When a vacuum line is suddenly vented, several times an hour, air must not rush into the gauge on it: filling its 11 cm³ should take at least 0.25 s. The part that slows the air sits in the gauge's brass stem, in a reamed 3.8 mm seat that runs from the stem's lower end to a shoulder 6 mm up, where a 3.3 mm bore and then a 2.5 mm cross bore lead on. The lowest 3 mm of the stem are a spigot only 6 mm across, which must not be swelled; the gas is air or nitrogen at -50 to 150 °C, any dirt must be cleared with a wire from the port, and 30,000 parts are needed a year.

The filling time sets the hole. Choked air passes a 0.5 mm orifice at 0.196 mm² × 200 m/s = 39 cm³/s, so 11 cm³ take about 0.28 s. With only the 2.5 mm cross bore to slow it, the air would be in after about 0.01 s.

The part is a cup with its floor against the shoulder and its mouth towards the port. The 3 mm bore leads a clearing wire to the orifice, which is drilled through a floor only 0.8 mm thick.

It is 3 mm long, so it grips between 3 and 6 mm up, above the spigot. Its outside is 3.85 mm, 0.05 mm over the seat, and the 0.43 mm wall yields as it goes in. A 0.15 mm chamfer leads it.

On its way there, though, the cup must pass the spigot, whose bore is the same 3.8 mm. The floor does not yield as the wall does, and would swell the spigot by about 0.03 mm across its outside. So the stem's designer is asked to open the lowest 3 mm of the seat to 3.9 mm before any cup is pressed in: the cup then passes freely, and the spigot keeps a wall of 1.05 mm. The upper 3 mm of the seat stay at 3.8 mm, and the cup below is drawn to grip there.

Brass expands with the stem, so the fit holds from -50 to 150 °C. The cup is extruded in a cold header, which suits 30,000 a year and wastes little wire.

CAD program (build123d, mm):

```python
"""Restrictor. A thin cup pushed into the inlet; its orifice spares the pointer at a sudden venting, and is cleared from the port.

z = 0 is the floor's outer face, which meets the shoulder 6 mm up the stem; z runs down from there, towards the port.
"""

from build123d import *

RESTRICTOR_D = 3.8
RESTRICTOR_L = 3
RESTRICTOR_TIGHT = 0.05
RESTRICTOR_BORE, ORIFICE, ORIFICE_L = 3, 0.5, 0.8
LEAD_IN = 0.15


def round_step(d, z0, z1, mode=Mode.ADD):
    """A length of one diameter along z."""
    with Locations((0, 0, (z0 + z1) / 2)):
        Cylinder(d / 2, abs(z1 - z0), mode=mode)


def rim(piece, level):
    """The outer edge of a round piece at its nth level along z."""
    return piece.edges().filter_by(GeomType.CIRCLE).group_by(Axis.Z)[level].sort_by(SortBy.RADIUS)[-1]


with BuildPart() as restrictor:
    round_step(RESTRICTOR_D + RESTRICTOR_TIGHT, 0, RESTRICTOR_L)
    chamfer(rim(restrictor, 0), LEAD_IN)
    round_step(RESTRICTOR_BORE, ORIFICE_L, RESTRICTOR_L, Mode.SUBTRACT)
    Hole(ORIFICE / 2)

result = restrictor.part
```
